Forty a year are needed of a bracket that carries a small anti-tip roller behind the rear wheel of a standing platform. It hangs from a horizontal steel leg plate, 6.35 mm thick, whose underside is 55.4 mm above the floor. The plate's inner edge has a notch 24.4 mm long and 3.5 mm deep, centred 40 mm ahead of the plate's rear end. The roller, 31.75 mm in diameter and 12 mm wide, turns beside the bracket on an M8 bolt, whose axis lies 45 mm behind that end and 24.4 mm above the floor. A cover behind the plate reaches down to 40 mm. When the machine tips, the roller takes 790 N upward, about 9.5 mm to the side of the bracket's middle. The roller must touch the floor before the bracket does.

The load is upward and nearly in one plane, so an upright plate suits it: 6.35 mm S355, laser-cut and welded. A 24 mm tenon sits in the notch. The shoulders beside it bear under the leg plate along 56 mm in all and set the height. As the load acts behind the plate, it presses the rear shoulder home and pulls on the weld at the front.

Behind the plate the bracket narrows to an arm 26 mm high, which passes under the cover. At its root, 39 mm from the bolt, it sees 790 × 39 / (6.35 × 26² / 6) = 43 MPa. The sideways offset twists it with 7.5 N m, about 25 MPa of shear. Both are low for S355.

The eye's radius is 13 mm against the roller's 15.9, so the roller lands first by 2.9 mm. The 8.4 mm bolt hole is drilled after welding, because weld shrinkage would otherwise shift the roller's height.

The part in CadQuery (millimetres):

```python
"""Anti-tip bracket. Drawn flat: x runs rearward from the platform's front axle, so that the leg plate ends at x = 610, and y is the height above the floor. Its shoulders bear under the leg plate (KEEL in the names below) and set the roller's height, and its eye reaches out under the cover behind that plate."""

from math import asin, atan2, cos, degrees, dist, radians, sin
import cadquery as cq


def polar(r, angle, centre=(0, 0)):
    return centre[0] + r * cos(radians(angle)), centre[1] + r * sin(radians(angle))


THICK = 6.35
WHEELBASE = 555
TENON = 24
KEEL_Z = 55.4
KEEL_TOP = KEEL_Z + THICK
LEG_END = 610
TIP_ROLLER_D = 31.75
TIP_TRAIL = 100
TIP_GAP = 8.5
TIP_AXLE = (WHEELBASE + TIP_TRAIL, TIP_GAP + TIP_ROLLER_D / 2)
TIP_BRACKET_FRONT = 530
TIP_TENON = 570
TIP_EYE_R = 13
TIP_BOLT_HOLE = 8.4
CORNER_R = 6

# The sloping underside is tangent to the front corner and to the bend under the leg's end
front = (TIP_BRACKET_FRONT + CORNER_R, KEEL_Z - CORNER_R)
bend = (LEG_END, TIP_AXLE[1])
slope = degrees(atan2(bend[1] - front[1], bend[0] - front[0]) - asin((TIP_EYE_R - CORNER_R) / dist(front, bend)))
down = slope - 90

eye_top = TIP_AXLE[1] + TIP_EYE_R

result = (
    cq.Workplane("XY")
    .moveTo(TIP_BRACKET_FRONT, KEEL_Z)
    .lineTo(TIP_BRACKET_FRONT, front[1])
    .threePointArc(polar(CORNER_R, (down - 180) / 2, front), polar(CORNER_R, down, front))
    .lineTo(*polar(TIP_EYE_R, down, bend))
    .threePointArc(polar(TIP_EYE_R, (down - 90) / 2, bend), polar(TIP_EYE_R, -90, bend))
    # eye
    .lineTo(TIP_AXLE[0], TIP_AXLE[1] - TIP_EYE_R)
    .threePointArc((TIP_AXLE[0] + TIP_EYE_R, TIP_AXLE[1]), (TIP_AXLE[0], eye_top))
    .lineTo(LEG_END + CORNER_R, eye_top)
    .threePointArc(
        polar(CORNER_R, 225, (LEG_END + CORNER_R, eye_top + CORNER_R)),
        (LEG_END, eye_top + CORNER_R),
    )
    .lineTo(LEG_END, KEEL_Z)
    # shoulders and tenon
    .lineTo(TIP_TENON + TENON / 2, KEEL_Z)
    .lineTo(TIP_TENON + TENON / 2, KEEL_TOP)
    .lineTo(TIP_TENON - TENON / 2, KEEL_TOP)
    .lineTo(TIP_TENON - TENON / 2, KEEL_Z)
    .close()
    # bolt hole
    .moveTo(*TIP_AXLE)
    .circle(TIP_BOLT_HOLE / 2)
    .extrude(THICK)
)
```
